Design the belly cover that lies under the middle of a robot's deck, ahead of and behind its battery. One part must serve both ends, so 160 a year.

Datum: the robot's middle, at the deck's underside.
- It is held from below by M4 screws into four supports that end 40 mm under the deck, at 126 and 240 mm from the middle and 39 mm to each side.
- At the rear a charging bracket hangs from it on four M4 screws, at 230 and 282 mm and 26 mm to each side. Three 3 mm leads come up through it at 272 mm.
- The dock pushes on the bracket with 60 N, 84 mm below the deck.
- Room: the battery tub's wall is at 85 mm and its 2 mm flange lies under the deck as far as 108 mm. Buttons begin at 320 mm. The steering legs sweep to 94 mm from the centre line. At each end eight M6 nuts, 11 mm across, stand 4 mm below the deck, at 204 and 246 mm from the middle and 57 and 80 mm to each side.
- Indoor dust, and hands during service.

A shallow tray in 2 mm 5052 sheet suits this: it bends without cracking at a 2 mm inside radius, and 160 a year need only a laser and a press brake.

The floor lies flat on the four supports. Two sides and the outer end are bent up; the end toward the battery stays open, because the tub's wall closes it 2 mm away. The folded edges also stiffen the floor against the bracket's 60 N push. They stop 3 mm under the deck, which clears the tub's 2 mm flange.

At 136 mm wide the tray stays well inside the legs' sweep, and its end at 302 mm clears the buttons. Its sides rise between the two rows of M6 nuts and overlap them by 1 mm in height, with 3.5 mm to the inner nuts and 6.5 mm to the outer ones. A tray 130 mm wide would pass the inner nuts by only 0.5 mm: a side bent 1° too far leans in by 0.6 mm there and would strike them. The corners are left open, so that the bends don't run into each other and nothing needs welding.

Both ends get the same holes, including the 20 mm one for the leads and its grommet. At the front the bracket's holes and the 20 mm one stay open; that lets in a little dust, but is cheaper than a second part. It is tumbled to break the edges, then anodised black.

The part in CadQuery (millimetres):

```python
"""Pan."""

import cadquery as cq

SIDES = (1, -1)
CLEARANCE = {3: 3.4, 4: 4.5, 5: 5.5, 6: 6.6}


def corners(x, y, centre=(0, 0)):
    return [(centre[0] + i * x, centre[1] + j * y) for i in SIDES for j in SIDES]


DECK_Z, DECK_T = 290, 6
DECK_UNDER = DECK_Z - DECK_T
TUB_Y = 85
SHEET = 2
PAN_HALF, PAN_FLOOR, PAN_END = 68, 242, 302  # the sides rise between two rows of nuts under the deck
PAN_RIM = -3
SPAR_X = 39
SPAR_STATIONS = (-290, -240, -183, -126)
PAN_POSTS = [(side * SPAR_X, y) for side in SIDES for y in SPAR_STATIONS[1::2]]
MOUNT_SCREWS = corners(26, 26, (0, -256))
PAN_HOLE_Y = -272


def block(half, y0, y1, z):
    """A block from z up to the rim of the pan."""
    return (
        cq.Workplane("XY", origin=(0, (y0 + y1) / 2, z))
        .rect(2 * half, y1 - y0)
        .extrude(PAN_RIM - z)
    )


floor, bend = PAN_FLOOR - DECK_UNDER, 2 * SHEET

# floor and sides
y0, y1 = bend + 2 - PAN_END, -TUB_Y - 2
channel = (
    block(PAN_HALF, y0, y1, floor)
    .edges("|Y and <Z")
    .fillet(2 * SHEET)
    .cut(block(PAN_HALF - SHEET, y0, y1, floor + SHEET).edges("|Y and <Z").fillet(SHEET))
)

# end, bent up from the floor
half, y0, y1 = PAN_HALF - bend - 2, -PAN_END, -PAN_END + 20
end = (
    block(half, y0, y1, floor)
    .edges("|X and <Y and <Z")
    .fillet(2 * SHEET)
    .cut(block(half, y0 + SHEET, y1, floor + SHEET).edges("|X and <Y and <Z").fillet(SHEET))
)

pan = (
    channel.union(end)
    .union(block(PAN_HALF, -PAN_END, -PAN_END + SHEET, floor + bend + 2))
    .copyWorkplane(cq.Workplane("XY", origin=(0, 0, floor + SHEET)))
    .pushPoints(PAN_POSTS + MOUNT_SCREWS)
    .hole(CLEARANCE[4], SHEET)
    .copyWorkplane(cq.Workplane("XY", origin=(0, 0, floor + SHEET)))
    .pushPoints([(0, PAN_HOLE_Y)])
    .hole(20, SHEET)
)

result = pan
```
